Each port of our patch panel needs a metal screen round its plastic body. Coordinates start at the screen's front face (y 0), the board's top (z 0) and the centreline.

The body is 15.5 wide and 15.95 high, from y 0.2 to 17.8, and loaded with its contacts from behind; the screen must keep them in. Neighbouring ports are 16.25 away. The plug opening is 11.9 wide, z 4.3 to 11.1, with latch slots of 6.3 to z 12.8 and 4.06 to 15.1. The plug's screen is 11.68 wide and must be touched on both sides; the body has side pockets for this round z 7.7, 4.9 deep. Its 4.06 slot is open at the top, back to y 2.4. Its front edges at the sides and top, and its rear edge at the top, are chamfered 0.4.

Above, the panel's bare earthed edge lies at z 16.7, y 1 to 2.5, and must be touched as the port slides forward. The board is 1.6 thick, with 1.5 holes at x -7.9, y 11 and x 7.9, y 14. Quantity: 480,000 yearly.

One sheet has to be wall and spring at once, so I use phosphor bronze, 0.2 thick, nickel plated. A progressive die makes it from one blank with 0.4 bend radii. At 16 wide it leaves 0.25 to the next port.

Two wipers fold into the mouth. Their crowns stand about 0.17 inside each side of the plug, and flared tips let it back out.

On top, a tongue 3 wide and 5.8 long rises to z 16.98, so the panel's edge presses it down 0.28. That bends it to about 300 MPa, within the reach of spring-temper bronze. Its tip dips at 45° to lead under the edge, and sinks into the body's open slot when pressed.

The rear flap stays open until the loaded body is in. It is then folded shut, and two side tabs, 4 high, are folded behind it. Two pins, 3 long, pass through the board for soldering.

The model, in FreeCAD:

```python
"""Jack shield."""

from math import cos, radians, sin, tan
import FreeCAD as App
import Part
from FreeCAD import Vector

JACK_W = 16
JACK_H = 16.2
JACK_L = 18
MOUTH_W, MOUTH_H, MOUTH_Z = 11.9, 6.8, 4.3
LATCH_W, LATCH_Z, KEY_W, KEY_Z = 6.3, 12.8, 4.06, 15.1
SHIELD_T, SHIELD_R, SHIELD_GAP = 0.2, 0.4, 0.15
SHIELD_BEND = SHIELD_T + SHIELD_R
WIPER_W, WIPER_L, WIPER_X, WIPER_ANGLE, WIPER_RELIEF = 2.2, 3.4, 6.35, 80, 0.3
WIPER_TIP, WIPER_FLARE = 1.2, 15
SPRING_W, SPRING_Y, SPRING_L, SPRING_RISE = 3, 8, 5.8, 8  # earth spring, drawn 0.28 into the panel's bare edge
SPRING_TIP, SPRING_DIP, SPRING_RELIEF = 1, 45, 0.3  # its lead-in
FLAP_Z, LOCK_L, LOCK_Z = 1.5, 2.5, (2, 6)  # rear flap and the tabs that lock it
EARTH_PIN_W, EARTH_PINS = 1.2, [(-1, 11), (1, 14)]  # side and y
TAIL_L = 3


def ahead(point, length, angle):
    """The point that lies so far from another, at this angle."""
    return point[0] + length * cos(radians(angle)), point[1] + length * sin(radians(angle))


HOOD_MID, SIDE_MID, SIDE_END = JACK_H - SHIELD_T / 2, (JACK_W - SHIELD_T) / 2, JACK_L - SHIELD_R
HOOD_LINE = [(SHIELD_T / 2, 0), (SHIELD_T / 2, HOOD_MID), (JACK_L - SHIELD_T / 2, HOOD_MID), (JACK_L - SHIELD_T / 2, FLAP_Z)]
SIDE_LINE = [(0, SHIELD_T / 2), (SIDE_MID, SHIELD_T / 2), (SIDE_MID, SIDE_END)]
LOCK_LINE = [(SIDE_MID, SIDE_END - 1), (SIDE_MID, JACK_L + SHIELD_T / 2), (SIDE_MID - LOCK_L, JACK_L + SHIELD_T / 2)]
WIPER_CROWN = ahead((WIPER_X, SHIELD_T / 2), WIPER_L, 180 - WIPER_ANGLE)
WIPER_LINE = [(WIPER_X + 1, SHIELD_T / 2), (WIPER_X, SHIELD_T / 2), WIPER_CROWN, ahead(WIPER_CROWN, WIPER_TIP, 90 - WIPER_FLARE)]
SPRING_CROWN = ahead((SPRING_Y, HOOD_MID), -SPRING_L, -SPRING_RISE)
SPRING_LINE = [ahead(SPRING_CROWN, -SPRING_TIP, SPRING_DIP), SPRING_CROWN, (SPRING_Y, HOOD_MID), (SPRING_Y + 1, HOOD_MID)]


def bent(line, t, r):
    """Section of sheet t thick along a mid-line, bent to the inner radius r."""
    edges, here = [], None
    for path in (line, line[::-1]):  # up one side of the sheet and back down the other
        points = [Vector(x, y, 0) for x, y in path]
        runs = [(b - a).normalize() for a, b in zip(points, points[1:])]
        shifts = [Vector(-run.y, run.x, 0) * (t / 2) for run in runs]
        start, end = points[0] + shifts[0], points[-1] + shifts[-1]
        if edges:
            edges.append(Part.LineSegment(here, start))
        here = start
        for corner, run, turned, shift, next_shift in zip(points[1:], runs, runs[1:], shifts, shifts[1:]):
            angle = run.getAngle(turned)
            setback = (r + t / 2) * tan(angle / 2)
            bend = corner - run * setback + shift
            past = corner + turned * setback + next_shift
            inward = (turned - run).normalize()
            centre = corner + inward * ((r + t / 2) / cos(angle / 2))
            middle = centre - inward * (bend - centre).Length
            edges += [Part.LineSegment(here, bend), Part.Arc(bend, middle, past)]
            here = past
        edges.append(Part.LineSegment(here, end))
        here = end
    edges.append(Part.LineSegment(here, edges[0].StartPoint))
    return Part.Face(Part.Wire([edge.toShape() for edge in edges]))


def upright(section, x):
    """A section turned from the XY plane into the YZ plane, at this x."""
    return section.rotated(Vector(0, 0, 0), Vector(1, 1, 1), 120).translated(Vector(x, 0, 0))


def polygon(points):
    """Face within a closed outline."""
    return Part.Face(Part.makePolygon(points + points[:1]))


def mirrored(half):
    """A whole outline from its right half."""
    return half + [(-x, *rest) for x, *rest in reversed(half) if x]


def mouth(grow=0):
    """Right half of the RJ45 opening with its stepped keyway."""
    steps = [(MOUTH_W, MOUTH_Z + MOUTH_H), (LATCH_W, LATCH_Z), (KEY_W, KEY_Z)]
    lows = [MOUTH_Z - grow] + [z + grow for _, z in steps]
    return [(w / 2 + grow, z) for (w, top), low in zip(steps, lows) for z in (low, top + grow)]


def shield_opening():
    """Right half of the opening in the shield's face, with the reliefs beside the wiper."""
    low, high, *keyway = mouth(SHIELD_GAP)
    middle, reach = MOUTH_Z + MOUTH_H / 2, WIPER_W / 2 + WIPER_RELIEF
    root = WIPER_X + 2 * WIPER_RELIEF
    return [low, (low[0], middle - reach), (root, middle - reach), (root, middle + reach), (low[0], middle + reach), high, *keyway]


def spring_window():
    """Right half of the cut-out round the earth spring, in x and y."""
    return [(SPRING_W / 2 + SPRING_RELIEF, y) for y in (SPRING_Y - SPRING_L - SPRING_TIP - SPRING_RELIEF, SPRING_Y + SPRING_RELIEF)]


# face, top and rear flap
hood_reach = JACK_W / 2 - SHIELD_BEND
shield = upright(bent(HOOD_LINE, SHIELD_T, SHIELD_R), -hood_reach).extrude(Vector(2 * hood_reach, 0, 0))
window = polygon([Vector(x, y, JACK_H) for x, y in mirrored(spring_window())]).extrude(Vector(0, 0, -SHIELD_T))
shield = shield.cut(window)

# earth spring
spring = upright(bent(SPRING_LINE, SHIELD_T, SHIELD_R), -SPRING_W / 2).extrude(Vector(SPRING_W, 0, 0))
shield = shield.fuse(spring)

# sides
sides = bent(mirrored(SIDE_LINE[:0:-1]), SHIELD_T, SHIELD_R).extrude(Vector(0, 0, JACK_H - SHIELD_BEND))
shield = shield.fuse(sides)

# tabs, folded behind the flap
tab = bent(LOCK_LINE, SHIELD_T, SHIELD_R).translated(Vector(0, 0, LOCK_Z[0])).extrude(Vector(0, 0, LOCK_Z[1] - LOCK_Z[0]))
shield = shield.fuse(tab).fuse(tab.mirror(Vector(0, 0, 0), Vector(1, 0, 0))).removeSplitter()

opening = polygon([Vector(x, 0, z) for x, z in mirrored(shield_opening())]).extrude(Vector(0, SHIELD_T, 0))
shield = shield.cut(opening)

# wipers, whose crowns rub on the plug's screen
wiper_z = MOUTH_Z + MOUTH_H / 2 - WIPER_W / 2
wiper = bent(WIPER_LINE, SHIELD_T, SHIELD_R).translated(Vector(0, 0, wiper_z)).extrude(Vector(0, 0, WIPER_W))
shield = shield.fuse(wiper).fuse(wiper.mirror(Vector(0, 0, 0), Vector(1, 0, 0)))

for side, y in EARTH_PINS:
    corner = Vector(side * SIDE_MID - SHIELD_T / 2, y - EARTH_PIN_W / 2, -TAIL_L)
    shield = shield.fuse(Part.makeBox(SHIELD_T, EARTH_PIN_W, TAIL_L, corner))

result = shield.removeSplitter()
Part.show(result)
```
